Each of ten pockets in a turning table has a loose floor that carries a block of rice; 5,000 floors a year. Take the floor's top face as z = 0.

The pocket is 50 x 26 mm with 9 mm corners, opens slightly upwards and is 43 mm deep. The floor must sit 22 mm below the table's top at the press and 3 mm above it when serving. It is raised by a fixed ring ramp under the pocket's middle, about 4 mm wide, whose surface is 37 mm below the floor's top. The ramp climbs at about 15°.

A fixed rail must be able to pull the floor down: its underside is 6.3 mm above the ramp, and it catches a 3 x 14 mm steel pin that lies along the pocket's length.

The press pushes with up to 55 N. Wet rice and vinegar; the floors drop out for washing.

Five thousand a year justifies a mould, and acetal slides well in a wet pocket. The shape is an upside-down cup with a nose in its middle.

The cup is 48.3 x 25.1 mm at the top and slightly larger at its foot, so it releases from the mould and runs free in the pocket. Its skirt is 20 mm long. With the top 3 mm above the table, 17 mm are still inside, which limits tilting. Walls are about 2 mm and the roof 2.4 mm, with the inside corners rounded.

The nose is 3 mm thick, 10 mm wide and ends in a 5 mm radius that slides over the ramp's bends. The pin's hole is drilled 3.5 mm above the tip at 2.9 mm, so the 3 mm pin holds by its press fit and passes under the rail.

Both ends are flattened by 0.4 mm. The gate sits on one flat, where its scar cannot rub the pocket.

The part in build123d (millimetres):

```python
"""Lifter."""

from functools import cache
from build123d import *

POCKET = (50, 26, 9)
LIFTER_H = 37
LIFTER_SKIRT = 20
LIFTER_ROOF = 2.4
NOSE_R = 5
NOSE_T = 3
GATE_FLAT = 0.4  # on both ends of a lifter: keeps the scar of its gate off the pocket's wall
LIFTER_PIN_HOLE = 2.9
LIFTER_PIN_UP = 3.5


def at_z(z):
    return Plane.XY.offset(z)


def at_x(x):
    """Sketch plane with coordinates y, z that looks toward the right."""
    return Plane.YZ.offset(x)


def outline(points, plane=Plane.XY):
    """A closed polygon; a third number rounds that corner."""
    with BuildSketch(plane) as sketch:
        with BuildLine():
            Polyline(*[p[:2] for p in points], close=True)
        make_face()
        for p in points:
            if len(p) > 2 and p[2]:
                fillet(sketch.vertices().sort_by_distance((p[0], p[1], 0))[0], p[2])
    return sketch.sketch


def panel(u0, u1, v0, v1, r=0, plane=Plane.XY):
    return outline([(u0, v0, r), (u1, v0, r), (u1, v1, r), (u0, v1, r)], plane)


def discs(points, d, plane=Plane.XY):
    with BuildSketch(plane) as sketch:
        with Locations(*points):
            Circle(d / 2)
    return sketch.sketch


def raise_from(sketch, plane, amount, mode=Mode.ADD):
    """Extrudes a sketch that was drawn on XY from that plane, along its normal."""
    extrude(plane * sketch, amount, dir=plane.z_dir, mode=mode)


def sink(sketch, plane, depth):
    """Cuts a sketch that was drawn on XY into the face at that plane."""
    raise_from(sketch, plane, -depth, Mode.SUBTRACT)


def turn(profile, mode=Mode.ADD, at=Location()):
    """Revolves a list of (radius, z) about the z axis of a location."""
    revolve(at * outline(profile, Plane.XZ), Axis.Z.located(at), mode=mode)


def drill(points, d, plane, depth, point=False):
    """Holes into the face at that plane; with point, they end in the drill's cone."""
    if not point:
        return sink(discs(points, d), plane, depth)
    for p in points:
        turn([(0, 0), (d / 2, 0), (d / 2, -depth), (0, -depth - 0.3 * d)], Mode.SUBTRACT, plane.location * Pos(*p))


def taper(bottom, top, mode=Mode.ADD):
    loft([bottom, top], ruled=True, mode=mode)


def pocket_plan(grow, z, angle=0, r=0, short=0):
    length, width, corner = POCKET
    end = length / 2 + grow - short
    return Rot(0, 0, angle) * Pos(r, 0, z) * panel(-end, end, -width / 2 - grow, width / 2 + grow, corner + grow)


@cache
def lifter_moulding():
    """Bottom mould: a cup upside down, with a nose that rides on the ramp. Its top lies at z = 0."""
    with BuildPart() as lifter:
        taper(pocket_plan(-0.25, -LIFTER_SKIRT), pocket_plan(-0.45, 0))
        end = POCKET[0] / 2 - GATE_FLAT
        taper(*[panel(g - end, end - g, -POCKET[1], POCKET[1], plane=at_z(z)) for z, g in ((-LIFTER_SKIRT, 0.25), (0, 0.45))], Mode.INTERSECT)
        with BuildPart(mode=Mode.SUBTRACT) as hollow:
            taper(pocket_plan(-2.25, -LIFTER_SKIRT, short=GATE_FLAT), pocket_plan(-2.65, -LIFTER_ROOF, short=GATE_FLAT))
            fillet(hollow.edges().group_by(Axis.Z)[-1], LIFTER_ROOF / 2)
        with BuildPart(mode=Mode.ADD):  # nose
            taper(panel(-NOSE_T / 2 + 0.1, NOSE_T / 2 - 0.1, -8, 8, plane=at_z(-LIFTER_H)), panel(-NOSE_T / 2 - 0.25, NOSE_T / 2 + 0.25, -8, 8, plane=at_z(-1)))
            with BuildSketch(at_x(-5)):
                with Locations((0, NOSE_R - LIFTER_H)):
                    Circle(NOSE_R)
                add(outline([(-NOSE_R, NOSE_R - LIFTER_H), (NOSE_R, NOSE_R - LIFTER_H), (NOSE_R + 2, 0), (-NOSE_R - 2, 0)]))
            extrude(amount=10, mode=Mode.INTERSECT)
        fillet(lifter.faces().filter_by(Plane.XY).sort_by(Axis.Z)[-2].inner_wires()[0].edges(), LIFTER_ROOF / 4)
    return lifter.part


@cache
def make_lifter():
    with BuildPart() as lifter:
        add(lifter_moulding())
        drill([(0, LIFTER_PIN_UP - LIFTER_H)], LIFTER_PIN_HOLE, at_x(NOSE_T), 2 * NOSE_T)  # for the pin that runs under the return rail
    return lifter.part


result = make_lifter()
```
